The blower motor of our water-jacketed incubator sits above the chamber, in the middle of the roof water. Please design the wall that keeps this water away from it.

The chamber roof is 1.2 mm stainless sheet with an opening of 178 x 133 mm, corner radius 11.5 mm. Its centre is 122 mm right of the cabinet's centre line and 250 mm behind the front face. Motor, probes and gas fittings come up through it from the chamber, so it must stay clear. The tank roof, also 1.2 mm stainless, has its outer face 42.2 mm above the chamber roof's outer face. Its opening will be cut to suit your part.

Both roofs are in place before your part goes in from above, so the water space can't be reached afterwards. Both joints must be watertight for the cabinet's life. Water stands 41 mm deep outside the wall, at up to 50 °C; inside is dry air. Volume is 3,000 a year.

A watertight wall is needed between two roofs that are already fitted, so both joints have to be made from the dry side. I cut a strip of 1.2 mm 304, bend it into a rounded rectangle and weld its one seam. It matches both roofs in thickness, which suits TIG welding, and is passivated afterwards.

Outside it is 185 x 140 mm with 15 mm corners, so it stands 3.5 mm beyond the edge of the chamber's opening. The wall takes 1.2 mm of that, and the other 2.3 mm is a ledge inside the well for the lower weld. Since the wall stands on flat sheet, only the tank roof's opening has to place it.

The height is 44.2 mm, which leaves 2 mm above the tank roof for the upper weld.

Water hardly loads it: 41 mm gives 0.4 kPa, and 0.0004 x 41² / (2 x 1.2²) = 0.2 MPa. Welding sets the thickness.

CAD program (build123d, mm):

```python
"""Motor well. The origin is the centre of the chamber's opening, on the chamber roof's outer face; z points up."""

from build123d import *

T = 1.2
MID = 572  # height of the chamber's middle above the floor
CHAMBER_H = 681
WATER_TOP = 41
JACKET_TOP = CHAMBER_H / 2 + WATER_TOP + 2 * T
CEILING, ROOF = MID + CHAMBER_H / 2, MID + JACKET_TOP
WELL_W = 185
WELL_D = 140
WELL_R = 15
WELL_H = ROOF - CEILING - T + 2


def oblong(w, h, r=0):
    with BuildSketch() as outline:
        RectangleRounded(w, h, r) if r else Rectangle(w, h)
    return outline.sketch


with BuildPart() as part:
    extrude(oblong(WELL_W, WELL_D, WELL_R) - oblong(WELL_W - 2 * T, WELL_D - 2 * T, WELL_R - T), WELL_H)

result = part.part
```
